- Three of these cross the inside of a charging post and carry its plate of electrical devices: 6,000 a year.
- Datum: the post's middle (x = 0) and the plane on which the plate lies (z = 0, positive toward the rear door).
- The post's side walls are 237 apart inside. The bearer is welded to both and ties them together.
- The plate is 172 wide. Press-in M5 studs at x = ±61 hold it, in 5 mm holes.
- The loaded plate weighs about 6 kg, so each bearer takes some 20 N downward.
- At x = ±101 there must be places for an M5 earth stud or a snap-in cable tie, both for 5 mm holes.
- The post's front wall is at z = −12.
- The plate's rims are notched 52 high round each bearer.
- Dry inside, but the post stands outdoors.

This is a plain bridge, so I fold it from 1.5 mm galvanised sheet: a web 237 long and 48 high, with a leg at each end for the weld. The height leaves 2 mm above and below in the plate's notches.

The legs are 20 deep and point toward the door. Forward they wouldn't fit, as the front wall is only 12 mm from the seat. The web lies just under the seat, which leaves 10.5 mm in front of it for the ends of the cable ties.

All four holes are 5 mm. The inner pair takes the plate's studs. The outer pair lies 15 mm beyond the plate's edges, where a fitter can still reach it with the plate in place. The same blank therefore serves at all three heights, with an earth stud or with ties. The face at the earth stud is masked from paint, to bond metal to metal.

The model, in CadQuery:

```python
"""Chassis bearer. Ties the column's sides together; the chassis lies on z = 0."""

import cadquery as cq

T = 1.5  # sheet of the enclosure
BEND_R = 1.5
WIDTH = 240
BEARER_H = 48
BEARER_LEG = 20
STUD_X = 61
BOND_X = 101
PORTS = (-1, 1)  # the two sides of the post's middle


def channel(width, height, wall, radius, length):
    """A folded channel along y, open at the top, with its web under z = 0; radius is the inside one."""
    room = (
        cq.Workplane("XY")
        .box(width - 2 * wall, length, height - wall, centered=(True, True, False))
        .faces("<Z").edges("|Y").fillet(radius)
    )
    return (
        cq.Workplane("XY", origin=(0, 0, -wall))
        .box(width, length, height, centered=(True, True, False))
        .faces("<Z").edges("|Y").fillet(radius + wall)
        .cut(room)
    )


bearer = (
    channel(WIDTH - 2 * T, BEARER_LEG, T, BEND_R, BEARER_H)
    .faces("<Z").workplane(origin=(0, 0, 0))
    .pushPoints([(i * x, 0) for i in PORTS for x in (STUD_X, BOND_X)])
    .hole(5)
)

result = bearer
```
